One pin joins the cylinder and two links of a log grapple to the four levers of a jaw. From the middle of the jaw, the levers lie at 60 to 80 mm and 125 to 140 mm on each side, all bored to 50 mm. The cylinder's eye fills the centre with two 43 mm long bronze bushes whose outer ends are at 59 mm; each link has one such bush between two levers. The cylinder pushes with 157 kN and each link with up to 142 kN, while the eyes swing through about 120° in grease fed from their own nipples. A 10 mm S355 plate with a 30 mm hole lies on one outer lever and must hold the pin against turning and sliding. Yearly need: 200.

Half the cylinder's force, 78.5 kN, acts about 32.5 mm from the middle of the nearest lever. That bends the pin with 2.55 kNm, and a 49.9 mm diameter sees at most 209 MPa. C45 carries this and can be induction-hardened where the bushes run.

The pin is turned with 0.1 mm of play in the 50 mm bores, then hardened and ground. Its body is 280 mm long, exactly over the outer faces of the outer levers. Grease comes through the eyes, so the pin stays solid.

At one end, a spigot 29.8 mm in diameter and 5 mm long centres the retaining plate, which is welded on; that end is left soft for the weld. The other end has a slim cone, 3 mm long and 1.5 mm deep, to find its way through four levers and four bushes.

CAD program (build123d, mm):

```python
"""Barrel pin. Z starts at the outer lever's face under the retaining plate; the middle of the jaw is at Z = 140."""

import math
from build123d import *

PLAY = 0.1
WELD_GAP = 0.2
EAR_T = 15
EAR_Y = 125
LINK_PIN = 50
FLAG_SPIGOT = 30
SPIGOT_H = 5
BARREL_PIN_LENGTH = 2 * (EAR_Y + EAR_T)


def joined(spans):
    """A face from arcs (start, middle, end) and corners, with straight lines between them."""
    edges = []
    for this, following in zip(spans, spans[1:] + spans[:1]):
        if len(this) == 3:
            edges.append(Edge.make_three_point_arc(*this))
        if (following[0] - this[-1]).length > 1e-6:
            edges.append(Edge.make_line(this[-1], following[0]))
    face = Face(Wire(edges))
    return face if face.normal_at().Z > 0 else -face


def outline(corners):
    """A face from corners (x, y) or (x, y, fillet radius)."""
    points, spans = [Vector(*c[:2]) for c in corners], []
    for k, (point, corner) in enumerate(zip(points, corners)):
        radius = corner[2] if len(corner) > 2 else 0
        back, ahead = (points[k - 1] - point).normalized(), (points[(k + 1) % len(points)] - point).normalized()
        half = math.radians(back.get_angle(ahead)) / 2
        reach, crown = radius / math.tan(half), radius / math.sin(half) - radius
        spans.append((point + back * reach, point + (back + ahead).normalized() * crown, point + ahead * reach) if radius else (point,))
    return joined(spans)


def section(profile):
    """A profile (radius, height) stood up for a revolve about Z."""
    return Plane.XZ * outline(profile)


def lever_pin_profile(length):
    r, spigot = (LINK_PIN - PLAY) / 2, (FLAG_SPIGOT - WELD_GAP) / 2
    return [(0, -SPIGOT_H), (spigot, -SPIGOT_H), (spigot, 0), (r, 0), (r, length), (r - 1.5, length + 3), (0, length + 3)]


length = BARREL_PIN_LENGTH

with BuildPart() as pin:
    revolve(section(lever_pin_profile(length)), Axis.Z)

result = pin.part
```
